The outer half of a toy puppy's right foreleg closes against an inner half on a flat seam; measured from the shoulder axis and that seam, a 5 mm stem ends 2.3 mm outside the seam, and a screw with a 3 mm shoulder 1.6 long and a 4.2 head seats on it and must leave the leg free to turn. Round the stem a spring of 10.2 outside and 8.0 inside diameter pushes outward with up to 49 N, and its end must rest 6.2 mm out. A wheel 14 × 4.5 on a 2 × 10 pin sits on the seam 18 mm ahead and 45.5 below, its pawl, 3 wide with a 2.4 bore, 10.8 ahead and 37.7 below, in line with a 2.4 hole in the inner half that runs from 1.7 to 3.9 inside the seam, and a 2.2 mm screw enters from the inner half, through a 4.6 socket 0.8 deep, 12 ahead and 30.5 below; 100,000 are needed a year.

All the neighbours lie along axes square to the seam, so I mould the half leg in ABS, parted on the seam, with a 1.5 mm wall.

At the shoulder a post carries the stem's 5.1 mm bore and the screw's recess. The floor under the screw's head is 1.4 mm thick. The screw's shoulder is 1.6, so it seats on the stem and leaves the leg 0.2 mm of end play. The post starts 7.2 mm across and centres the spring, whose end rests on a star of six ribs, 1.2 mm thick, that run to the skin.

The wheel's slot is 6 mm wide over both halves, 0.75 clear on each side, and runs out through the toe. The axle lies in a blind hole 2.75 mm deep in its boss; the hole's bottom is 5.2 mm outside the seam, so the closed leg traps it without a fastener.

The pawl's peg reaches past the seam and also locates the inner half. A thinner peg beside it keeps the pawl from falling over when the toy is turned up.

CAD program (CadQuery, mm):

```python
"""Right foreleg outer."""

import math
import cadquery as cq

LIMB_WALL = 1.5  # legs and ears
RIB = 1.2
DRAFT, BOSS_DRAFT = 1.5, 0.7  # degrees
GAP = 0.1  # between mouldings that lie against each other
RUN = 0.2  # play of moulded bearings
FIT = 0.2  # play of spigots, sockets and glued seats
SNUG = 0.05  # push fit of steel that is shut in, so that it works 0.1 tighter or looser
LEAD = 0.3  # lead-in chamfers
SCREW_L = 8
PILOT_D = 1.75
RECESS_D = 4.6
RECESS_R = 0.4  # the rounded mouths of the recesses in legs and ears
BOSS_D, WELL_D, WELL_FLOOR, SPIGOT = 4.4, 7.2, 1.4, 0.8  # screw boss, and the well that takes the screw's head
PIN_D = 2
SHORT_PIN = 10
SHOULDER = (-1.5, 52.5)
FRONT_LEG = ((-48.5, -16.5, -16.5, 0, 0), (-45.5, -26, -6, 8.5, 7.5), (-38.5, -27.5, -2, 9.5, 10), (-30.5, -22.5, -0.5, 8, 8.5), (-21.5, -15, 2, 8.5, 6.5),
             (-10.5, -13.5, 8.5, 9.5, 6), (0.5, -12.5, 11, 10, 5.5), (7.5, -9, 6.5, 6.5, 4), (10.5, -2, -2, 0, 0))
FULLNESS = 2.4
WHEEL_D = 14
WHEEL_W = 4.5
WHEEL_SLOT = 6
AXLE = (-18, WHEEL_D / 2 - SHOULDER[1])
TOE_SLOT = 9  # the wheel's slot runs out through the toe at this height over the floor
PAW_SCREW = (-12, -30.5)
PAWL_AT, PAWL_W, PAWL_EYE_D, PEG_D = (7.2, 7.8), 3, 4.4, 2.2  # pawl's pivot from the axle
PAWL_STOP, PAWL_STOP_D = (-4, 2.6), 1.6  # keeps the pawl from falling over when the puppy is turned up
DETENT_D = 11.2
DETENT_T = 1.9
DETENT_Z = -2.6
DETENT_RING_Z = 1
DETENT_L = 6.9
STEM_D, STEM_END, SHANK_D, SHANK_L = 5, 2.3, 3, 1.6  # the coupler's stem, and the pivot screw's shoulder, which seats on it and leaves the leg free
PIVOT_FLOOR = STEM_END + SHANK_L - WELL_FLOOR


def tan(degrees):
    return math.tan(math.radians(degrees))


def post(at, start, end, d, draft=BOSS_DRAFT):
    """A round post or hole along Z: d across at start, and wider by its draft toward end."""
    length, base, along = abs(end - start), cq.Vector(*at, start), cq.Vector(0, 0, end - start)
    if draft:
        return cq.Workplane(obj=cq.Solid.makeCone(d / 2, d / 2 + length * tan(draft), length, base, along))
    return cq.Workplane(obj=cq.Solid.makeCylinder(d / 2, length, base, along))


def block(start, end, w, h, draft=BOSS_DRAFT):
    """The same with a rectangular section, w by h."""
    more = abs(end - start) * tan(draft)
    return (
        cq.Workplane("XY", origin=(0, 0, start))
        .rect(w, h)
        .workplane(offset=end - start)
        .rect(w + 2 * more, h + 2 * more)
        .loft(ruled=True)
    )


def stations(rows, count):
    """Evenly spaced rows on a smooth curve through the given ones, round at both ends."""
    keys = [*rows, *((s, b, a, -one, -other) for s, a, b, one, other in rows[-2:0:-1])]
    pairs = list(zip(keys, keys[1:] + keys[:1]))
    steps = [math.sqrt((q[0] - p[0]) ** 2 + ((q[1] - p[1]) ** 2 + (q[2] - p[2]) ** 2) / 2) for p, q in pairs]
    rates = [[(v - u) / h for u, v in zip(p, q)] for (p, q), h in zip(pairs, steps)]
    slopes = list(rates)
    for i in list(range(len(keys))) * 30:
        a, b = steps[i - 1], steps[i]
        slopes[i] = [(3 * (b * r + a * s) - b * m - a * n) / (2 * (a + b)) for r, s, m, n in zip(rates[i - 1], rates[i], slopes[i - 1], slopes[(i + 1) % len(keys)])]
    out = []
    for i in range(count):
        s, k = sum(steps[:len(rows) - 1]) * (i + 0.35) / (count - 0.3), 0
        while s > steps[k]:
            s, k = s - steps[k], k + 1
        t, h = s / steps[k], steps[k]
        out.append([(1 + 2 * t) * (1 - t) ** 2 * a + t * (1 - t) ** 2 * h * p + t * t * (3 - 2 * t) * b + t * t * (t - 1) * h * q
                    for a, b, p, q in zip(*pairs[k], slopes[k], slopes[k + 1])])
    return out


def net(depth=0):
    """Sections across the half shell, as points that lie depth under its skin. They reach a little past the parting face."""
    count, across = 40, 18
    turns = [math.pi * j / across for j in range(across + 1)]
    points = []
    for s, a, b, height, _ in stations(FRONT_LEG, count):
        section = []
        for t in turns:
            r = (abs(math.cos(t)) ** FULLNESS + math.sin(t) ** FULLNESS) ** (-1 / FULLNESS)
            rise = r * math.sin(t)
            u = (a + b) / 2 + (b - a) / 2 * r * math.cos(t) * (1 - tan(DRAFT) * rise)
            section.append(cq.Vector(u, s, height * rise))
        points.append(section)
    out = []
    for i, section in enumerate(points):
        before, after, moved = points[max(i - 1, 0)], points[min(i + 1, count - 1)], []
        for j, p in enumerate(section):
            normal = (after[j] - before[j]).cross(section[min(j + 1, across)] - section[max(j - 1, 0)]).normalized()
            q = p - normal * depth
            if j in (0, across):
                q = cq.Vector(q.x, q.y, 0)
            moved.append(q - cq.Vector(0, 0, 0.25 * (1 - math.sin(turns[j])) ** 2))
        if i in (0, count - 1):
            y = moved[across // 2].y
            moved = [cq.Vector(q.x, y, q.z) for q in moved]
        out.append(moved)
    return out


# All that lies under the parting plane
beyond = cq.Workplane("XY").box(800, 800, 400, centered=(True, True, False)).translate((0, 0, -400))


def dome(depth=0):
    """The solid under the skin of the half shell, or under the face that lies depth inside it."""
    wires = [
        cq.Wire.assembleEdges([cq.Edge.makeSpline(s, parameters=list(range(len(s)))), cq.Edge.makeLine(s[-1], s[0])])
        for s in net(depth)
    ]
    return cq.Workplane(obj=cq.Solid.makeLoft(wires)).cut(beyond)


# All on the inner side of the half shell, up to 0.8 under its skin: bosses and ribs end there
inside = dome(0.8).union(beyond)

pawl = (AXLE[0] + PAWL_AT[0], AXLE[1] + PAWL_AT[1])
pawl_stop = (pawl[0] + PAWL_STOP[0], pawl[1] + PAWL_STOP[1])

wheel_slot = (
    cq.Workplane("XY", origin=(*AXLE, -6))
    .circle(WHEEL_D / 2 + 0.6)
    .extrude(6 + WHEEL_SLOT / 2)
    .union(
        cq.Workplane("XY", origin=(AXLE[0], AXLE[1] - WHEEL_D / 2 + TOE_SLOT, -6))
        .center(-8, -6)
        .rect(16, 12)
        .extrude(6 + WHEEL_SLOT / 2)
    )
)

# A hollow leg shell with the wheel's slot
shell = dome().cut(dome(LIMB_WALL)).cut(wheel_slot)

pivot_boss = post((0, 0), DETENT_RING_Z, 15, WELL_D)
for turn in (0, 60, 120):  # the spring's seat
    rib = block(DETENT_Z + DETENT_T + DETENT_L, 15, DETENT_D, RIB)
    pivot_boss = pivot_boss.union(rib.rotate((0, 0, 0), (0, 0, 1), turn))

for boss in (
    post(AXLE, WHEEL_W / 2 + RUN, 15, BOSS_D),
    pivot_boss,
    post(PAW_SCREW, -SPIGOT, 20, BOSS_D),
    post(pawl, PAWL_W / 2 + RUN, 20, PAWL_EYE_D - 0.4),
    post(pawl_stop, -0.6, 20, PAWL_STOP_D),
):
    shell = shell.union(boss.intersect(inside))

shell = shell.union(post(pawl, -PAWL_W / 2 - 2, PAWL_W, PEG_D, 0))  # carries the pawl, and locates the inner shell

shell = (
    shell.cut(post(AXLE, 0, SHORT_PIN / 2 + FIT, PIN_D + SNUG, 0))
    # The recess for the pivot screw's head, the hole under it and the seat of the stem
    .cut(post((0, 0), PIVOT_FLOOR + WELL_FLOOR, PIVOT_FLOOR + 50, RECESS_D))
    .cut(post((0, 0), PIVOT_FLOOR - 2, PIVOT_FLOOR + WELL_FLOOR, SHANK_D + RUN, 0))
    .cut(post((0, 0), PIVOT_FLOOR, 0, STEM_D + GAP))
    .cut(post(PAW_SCREW, -SPIGOT, -SPIGOT + SCREW_L - WELL_FLOOR + 0.6, PILOT_D, -BOSS_DRAFT))
)


def recess_rim(edge):
    """Whether the recess breaks through the curved skin in this edge."""
    middle = edge.positionAt(0.5)
    return edge.geomType() == "BSPLINE" and math.hypot(middle.x, middle.y) < RECESS_D / 2 + LEAD


part = shell.edges().filter(recess_rim).fillet(RECESS_R)

result = part.mirror("XY")
```
